Belts under a mower deck must be shut off from the cuttings below. Two like pieces do it, one turned half round: 600 a year. They have to slide out level, one forwards and one rearwards, with the cutters in place.

Datum: the engine's shaft, x rearward. The frame they screw to is 604 x 636 mm, with M6 points at x ±286, y 0 and ±290, and at x ±110, y ±302. Pillars, also M6, stand at (63, 125), (-63, -125), (97, -26) and (-97, 26).

A 140 mm clutch comes down through the middle. Two 94 mm rotor bodies pass through as well, anywhere from x 96 to 126 at y 220, and the same turned half round. Their 131 mm rims turn 3 mm above. The blades' bolts and nuts circle each rotor at a radius of 145 mm, and the bolts' ends pass 5.5 mm below the frame. The clutch's torque arm reaches out to the pillar at (97, -26), and at its lowest is 1 mm above the cover. Grass and small stones hit the underside.

A closed hole round a rotor would trap the cover, so every opening has to lie on the joint. I run the joint slantwise through both rotors and the clutch. Each piece then has only open notches and draws straight off to its own end.

The rotor notches are parts of slots 100 mm wide, 3 mm clear of the bodies and mostly covered from above by the rims. The clutch notch has a 72 mm radius, 2 mm clear. The two pieces meet with a gap of 1 mm along x, which is 0.9 mm square across the slanting joint.

The joint also passes over the pillars at (63, 125) and (-63, -125), where one screw head holds both edges. With six full holes of 6.6 mm, each piece is held at eight points, so flat 1.5 mm DC01 is stiff enough and light to handle. It is laser-cut with no folds.

CAD program (CadQuery, mm):

```python
"""Belt cover. The rear one of two like halves. They part round the clutch and through the rotors' slots, which the pulleys' rims overhang, and slide out over the cutters."""

import math

import cadquery as cq

SIDES = (-1, 1)  # left, right
BRACE_SCREW_INSET = 16
BRACE_X = 302
BRACE_Y = 318
CUT_W = 900
ROTOR_R = 230
ROTOR_Y = CUT_W / 2 - ROTOR_R
ROTOR_RUN_XS = (96, 126)  # from the shortest new belt to the longest worn one
CLUTCH_D = 140
CLUTCH_ANGLE = -15
CLUTCH_PILLAR_R = 100
ROTOR_BODY_D = 94
COVER_T = 1.5
COVER_SPLIT = 1
PILLAR_AT = (63, 125)
BRACE_SCREW_YS, STRINGER_SCREW_XS = (-290, 0, 290), (-110, 110)  # clear of the circles of the blades' nuts
COVER_SCREWS = [(s * (BRACE_X - BRACE_SCREW_INSET), y) for s in SIDES for y in BRACE_SCREW_YS] + [(x, s * (BRACE_Y - BRACE_SCREW_INSET)) for s in SIDES for x in STRINGER_SCREW_XS]
CLUTCH_PILLAR_AT = (
    CLUTCH_PILLAR_R * math.cos(math.radians(CLUTCH_ANGLE)),
    CLUTCH_PILLAR_R * math.sin(math.radians(CLUTCH_ANGLE)),
)  # two pillars carry the cover beside the clutch, and the rear one holds its arm
PILLARS = [(s * x, s * y) for x, y in (PILLAR_AT, CLUTCH_PILLAR_AT) for s in SIDES]
CLEAR = {3: 3.4, 5: 5.5, 6: 6.6, 8: 9, 10: 11, 12: 13.5}


def rotor_slots(body, near, far, width):
    return (
        body.pushPoints([(side * (near + far) / 2, side * ROTOR_Y) for side in SIDES])
        .slot2D(far - near + width, width)
        .cutBlind(-COVER_T)
    )


lean = BRACE_Y * PILLAR_AT[0] / PILLAR_AT[1]
cover = (
    cq.Workplane("XY")
    .polyline([(COVER_SPLIT / 2 - lean, -BRACE_Y), (BRACE_X, -BRACE_Y), (BRACE_X, BRACE_Y), (COVER_SPLIT / 2 + lean, BRACE_Y)])
    .close()
    .extrude(-COVER_T)
    .edges("|Z and (not >X)")
    .fillet(3)
    .edges("|Z and >X")
    .fillet(5)
)
cover = rotor_slots(cover, *ROTOR_RUN_XS, ROTOR_BODY_D + 6)
result = (
    cover.pushPoints([(-CLUTCH_D / 2, 0)])
    .slot2D(CLUTCH_D + CLUTCH_D + 4, CLUTCH_D + 4)
    .cutBlind(-COVER_T)
    .pushPoints(COVER_SCREWS + PILLARS)
    .circle(CLEAR[6] / 2)
    .cutBlind(-COVER_T)
)
```
